Close the deck of a mobile robot from below. The cover is also the roof of an open slot through which laser scanners look out; their heads end 3 mm under it. Datum: deck's middle, x across, y along.

- Inside of the deck's rim: 996 x 1246 mm, corner radius 103. The cover's place is 1.5 mm high.
- The slot's back wall has its outer face at x = ±440 and y = ±565, and ends 1 mm below. Its corners have a radius of 105 mm at (440, -565) and (-440, 565), behind the scanners, and of 35 mm at the other two.
- M4 standoffs: (±469, ±540), (±415, ±594), (±468, 0), (±155, ±593), (±155, ±380).
- In each corner a light's plastic tray, under 0.1 kg, stands on the cover round the two standoffs. It reaches 37 mm in from the rim, and 37 mm past both ends of the rim's bend.
- Passing through: 20 mm posts at (±462, ±325); straps 32 mm wide at y = ±374, x = ±419 to ±430; cables in a 28 mm grommet at (-190, 440).
- Front and rear, foam on the body seals upward out to x = ±226, from y = ±358 to the back wall.

The rest of the middle may stay open. 150 a year.

The cover carries only itself, the four light trays close to their screws and some foam pressure, so it is one flat sheet: aluminium 5052-H32, 1.5 mm, laser cut and powder coated. Being flat, it keeps the scanners' 3 mm.

The outside is 995 x 1245 mm, 0.5 mm clear of the rim all round. Inside, it reaches 15 mm past the back wall's outer face, so no view opens into the deck. The middle is left out, which saves about 3 kg and leaves the wiring open once the deck is off.

Two tongues, 460 mm wide, run inward at front and rear as far as y = ±358. They give the foam a face to press on, with 4 mm to spare at each side.

The 18 screw holes are 4.5 mm. The posts pass through 21 mm holes. The straps pass in notches of the inner edge, 36 mm wide and 8 deep, so that the sheet can be lifted straight on from below.

The model, in FreeCAD:

```python
"""Soffit."""

import math
import FreeCAD as App
import Part
from FreeCAD import Vector

WIDTH, LENGTH, CORNER = 1000, 1250, 105
NECK_INSET = 60
NECK_CORNER = 35
NECK_SWEEP = CORNER  # radius of the slot's back wall behind the two scanners, whose view it must leave free
SKIN = 2
HALF_W, HALF_L = WIDTH / 2, LENGTH / 2
CORNER_X, CORNER_Y = HALF_W - CORNER, HALF_L - CORNER  # centres of the corners
CLEAR = {3: 3.4, 4: 4.5, 5: 5.5, 6: 6.6, 8: 9, 10: 11, 12: 13.5}
WALL = 6
PLATE = 12
INNER_X = 310
CROSS_Y = 350
FOAM = 10
ANCHOR_X = 407
DECK_SCREW_Y = 374
STRAP_W = 32
SOFFIT_T = 1.5
RIB_CABLE_D = 28
STANDOFF_R = 77
STANDOFF_ANGLES = (15, 75)
STANDOFF_INSET = 32
SOFFIT_LAP, TONGUE_W, TONGUE_STANDOFF_Y, DECK_LEAD_AT = 15, 460, 380, (-190, 440)
LIFT_AT = (462, 325)
LIFT_POST_D = 20
SIDES = (1, -1)  # left, right
CORNERS = ((1, -1), (-1, -1), (1, 1), (-1, 1))  # front left, front right, rear left, rear right


def polar(radius, angle):
    return radius * math.cos(math.radians(angle)), radius * math.sin(math.radians(angle))


def grid(dx, dy, x=0, y=0):
    return [(x + i * dx / 2, y + j * dy / 2) for i, j in CORNERS]


def rounded_plate(width, length, radii, x=0, y=0):
    """A plate centred on (x, y), with the radii of its front left, rear left, rear right and front right corners."""
    arcs = []
    for (i, j), radius, start in zip(((1, -1), (1, 1), (-1, 1), (-1, -1)), radii, (-90, 0, 90, 180)):
        centre = Vector(x + i * (width / 2 - radius), y + j * (length / 2 - radius), 0)
        arcs.append([centre + Vector(*polar(radius, start + turn), 0) for turn in (0, 45, 90)])
    edges = []
    for arc, following in zip(arcs, arcs[1:] + arcs[:1]):
        edges.append(Part.Arc(*arc).toShape())
        edges.append(Part.LineSegment(arc[2], following[0]).toShape())
    return Part.Face(Part.Wire(edges)).extrude(Vector(0, 0, SOFFIT_T))


def neck_plan(inward):
    """The plan of the slot's back wall, so far inside its face."""
    x, y = HALF_W - NECK_INSET - inward, HALF_L - NECK_INSET - inward
    sweep, corner = NECK_SWEEP - inward, NECK_CORNER - inward
    return rounded_plate(2 * x, 2 * y, (sweep, corner, sweep, corner))


def holes(places, d):
    """Cutters for round holes through the soffit."""
    return [Part.makeCylinder(d / 2, SOFFIT_T + 2, Vector(x, y, -1)) for x, y in places]


STANDOFFS = [(i * (CORNER_X + x), j * (CORNER_Y + y)) for i, j in CORNERS for x, y in (polar(STANDOFF_R, a) for a in STANDOFF_ANGLES)] + \
    [(i * (HALF_W - STANDOFF_INSET), 0) for i in SIDES] + grid(INNER_X, LENGTH - 2 * STANDOFF_INSET) + grid(INNER_X, 2 * TONGUE_STANDOFF_Y)
LIFT_POSTS = grid(2 * LIFT_AT[0], 2 * LIFT_AT[1])
SEAL_Y = CROSS_Y + WALL / 2


def make_soffit():
    # the roof of the scanner slot
    soffit = rounded_plate(WIDTH - 2 * SKIN - 1, LENGTH - 2 * SKIN - 1, [CORNER - SKIN - 0.5] * 4)
    soffit = soffit.cut(neck_plan(SOFFIT_LAP))
    tongue = HALF_L - NECK_INSET - SEAL_Y - FOAM / 2
    # two tongues, for the foam at front and rear to press on
    tongues = [rounded_plate(TONGUE_W, tongue, [3] * 4, 0, j * (HALF_L - NECK_INSET - tongue / 2)) for j in SIDES]
    soffit = soffit.multiFuse(tongues).removeSplitter()
    cutters = holes(STANDOFFS, CLEAR[4])
    cutters += holes(LIFT_POSTS, LIFT_POST_D + 1)
    cutters += holes([DECK_LEAD_AT], RIB_CABLE_D)
    # it passes the straps' toes
    cutters += [rounded_plate(28, STRAP_W + 4, [3] * 4, x, y) for x, y in grid(2 * (ANCHOR_X + PLATE), 2 * DECK_SCREW_Y)]
    return soffit.cut(cutters)


result = make_soffit()
Part.show(result)
```
